We need a removable door under the battery of a floor robot, 50,000 a year. It carries the 200 g pack, and a foam pad above the pack adds about 9 N. Owners change the pack with a screwdriver.

Sizes in mm from the robot's centre, y forward, z up from the floor:
- Chassis recess: x ±80.5, y 13 to 105, corner radius 4, from the belly at z 10 up to 12.
- Rear edge: two openings 13 wide at x ±55. Behind them the chassis floor's top is at z 12.5, with room above it to z 14.5 and back to y 9.
- Front: posts for ST2.9 screws at (±30.3, 97.3).
- The caster well, 47 across at (0, 118), stays open. So do the side brush hollows, about 28 in radius at (±104, 90).
- A label, 104 x 71 x 0.25, centred at (0, 53), must not stand proud.

A 2 mm plate fills the recess with 0.3 mm of play all round. It is moulded in ABS.

Two tabs at the rear reach 2 mm over the chassis floor, so only the front needs screws, and two are enough. The owner hooks in the rear edge and swings the cover up.

Pack and foam press with about 11 N. Taken as a strip 84 mm long between tabs and screws, the plate sags some 0.5 mm, which the foam follows. It therefore has no ribs, and the pack lies flat on it.

The label sits in a recess 0.3 mm deep. The front edge is cut round the caster well, and the brush hollows run on across both corners. The screw heads sit in 0.7 mm counterbores, which leave 1.3 mm of plate under them; the heads still stand 1.7 mm below the belly.

CAD program (OpenSCAD, mm):

```openscad
// Battery cover.

$fn = 96;
eps = 0.01;

WALL = 2.5;
CLEAR = 3.2;
SIDES = [1, -1];  // right, left
BELLY = 10;
FLOOR = BELLY + WALL;
COVER_HALF = 80.5;
COVER_Y = [13, 105];
COVER_T = 2;
COVER_SCREWS = [for (s = SIDES) [s * 30.3, 97.3]];
COVER_TABS = [-55, 55];
LABEL_HALF = 52;
LABEL_Y = [17.5, 88.5];
LABEL_T = 0.25;
CASTER_AT = [0, 118];
CASTER_WELL = 47;
BRUSH_X = 104;
BRUSH_Y = 90;
DISH_R = 28;
DISH_Z = 14.5;

BRUSHES = [for (s = SIDES) [s * BRUSH_X, BRUSH_Y]];
top = BELLY + COVER_T;

module rect(x0, x1, y0, y1, r) {
    offset(r = r) offset(delta = -r)
        translate([x0, y0]) square([x1 - x0, y1 - y0]);
}

// The hollow round a side brush.
module dish() {
    r = DISH_R;
    rotate_extrude($fn = 240)
        intersection() {
            square([r + 1, DISH_Z]);
            offset(r = -6) offset(delta = 6)
                polygon([
                    [0, 0], [r + 1, 0], [r + 1, BELLY - 1],
                    [r - 0.7, BELLY + 0.7], [r - 5, BELLY + 1.1],
                    [15, DISH_Z], [0, DISH_Z]
                ]);
        }
}

// hook over the floor of the chassis
module hook() {
    y = COVER_Y[0];
    rotate([90, 0, 90])
        linear_extrude(12, center = true)
            polygon([
                [y + 0.3, top - eps], [y + 2.3, top - eps],
                [y + 2.3, FLOOR + 1.7], [y - 2, FLOOR + 1.7],
                [y - 2, FLOOR + 0.6], [y + 0.3, FLOOR + 0.1]
            ]);
}

difference() {
    translate([0, 0, BELLY])
        linear_extrude(COVER_T)
            difference() {
                rect(-COVER_HALF + 0.3, COVER_HALF - 0.3,
                     COVER_Y[0] + 0.3, COVER_Y[1] - 0.3, 3.7);
                translate(CASTER_AT) circle(d = CASTER_WELL, $fn = 240);
            }

    for (at = BRUSHES)
        translate(at) dish();

    translate([0, 0, BELLY - eps])
        linear_extrude(LABEL_T + 0.05 + eps)
            rect(-LABEL_HALF - 0.2, LABEL_HALF + 0.2,
                 LABEL_Y[0] - 0.2, LABEL_Y[1] + 0.2, 1);

    for (at = COVER_SCREWS)
        translate([at[0], at[1], BELLY - eps]) {
            cylinder(d = CLEAR, h = COVER_T + 2 * eps);
            cylinder(d = 6.2, h = 0.7 + eps);
        }
}

for (x = COVER_TABS)
    translate([x, 0, 0]) hook();
```
